- Holds a battery pack down in a mobile robot and stops it moving sideways.
- Datum: centre of the pack's underside, which rests on a 2 mm tray. The tray's front and rear edges are turned up 20 mm and stand 165 mm apart, so they hold the pack in y.
- Pack: 212 mm wide in x, 164 mm in y, 175 mm high, 7 kg.
- Two foam pads lie on the pack at x = ±80 mm. They are 38 mm across and 6 mm thick free, and should be pressed to about 4.4 mm.
- Fixing: M5 threads below the tray at x = ±124, y = ±11 mm.
- Frame walls at x = ±140 mm; a cover 64 mm above the pack.
- Plugs on the pack's front face must stay reachable.
- Shock of 3 g, about 210 N, in any direction.
- 400 a year, dry indoor use.

The strap goes over the pack like a hat and pulls it down through the foam. Its inside depth follows from the stack: 175 + 4.4 = 179.4 mm. The feet then meet the tray just as the pads are pressed to their working height, so screw torque cannot crush the pack.

Inside it is 213 mm wide, which leaves 1 mm in all, so the legs also hold the pack sideways. Fore and aft the tray's edges hold it, also with 1 mm in all.

I bend it from 40 x 2 mm flat bar in DC01. The bar already has the right width, so only four bends and four holes are left to make. At 40 mm it covers the 38 mm pads and leaves the plugs free.

The feet end about 133 mm from the middle, short of the walls at 140 mm. Each has two 5.5 mm holes, 22 mm apart, which keep the strap from twisting. It is zinc-plated after drilling.

The model, in build123d:

```python
"""Battery strap, drawn upside down: the origin is the middle of its top face, y points down and z runs along the pack's y.

The pack's underside lies at y = 181.4.
"""

from build123d import *

X = Vector(1, 0, 0)
Y = Vector(0, 1, 0)
CLEAR = {3: 3.4, 4: 4.5, 5: 5.5, 6: 6.6, 8: 9, 10: 11}  # ISO 273 clearance holes
SHEET_T = 2
BATTERY = (212, 164, 175)
FOAM_FITTED = 4.4
STRAP_SCREWS = [(x, y) for x in (-124, 124) for y in (-11, 11)]


def track(strip, thick, rise):
    """The right half of the line that runs rise above a bent strip's underside."""
    middle, legs = strip
    p, way, edges = Vector(0, rise), X, []
    for angle, radius, flat in [(0, 0, middle / 2), *legs]:
        if angle:
            centre = p + way.rotate(Axis.Z, 90) * (radius + thick - rise if angle > 0 else -radius - rise)
            half, end = (centre + (p - centre).rotate(Axis.Z, a) for a in (angle / 2, angle))
            edges.append(Edge.make_three_point_arc(p, half, end))
            p, way = end, way.rotate(Axis.Z, angle)
        if flat:
            edges.append(Edge.make_line(p, p + way * flat))
            p += way * flat
    return edges


def band(strip, thick, low=0.0, high=None):
    """A bent strip seen edge on, or the band between two lines that run beside it."""
    a, b = (track(strip, thick, rise) for rise in (low, thick if high is None else high))
    half = [*a, *b, Edge.make_line(a[-1] @ 1, b[-1] @ 1)]
    face = Face(Wire(half + [e.mirror(Plane.YZ) for e in half]))
    return face if face.normal_at().Z > 0 else -face


def hat(span, depth, foot):
    """A strip bent to a hat: its inside span and depth, and the flat of each foot."""
    return span - 2 * SHEET_T, [(90, SHEET_T, depth - 3 * SHEET_T), (-90, SHEET_T, foot)]


def facing(point, way, x_way=None):
    return Plane(point, x_dir=x_way, z_dir=way).location


STRAP_HAT = hat(BATTERY[0] + 1, BATTERY[2] + FOAM_FITTED, 23)
STRAP_W = 40
strip = STRAP_HAT
width = STRAP_W
holes = [(x, y, 5) for x, y in STRAP_SCREWS]

with BuildPart() as p:
    extrude(band(strip, SHEET_T), amount=width / 2, both=True)
    for x, z, size in holes:
        with Locations(facing((x, 0, z), Y)):
            Hole(CLEAR[size] / 2)

result = p.part
```
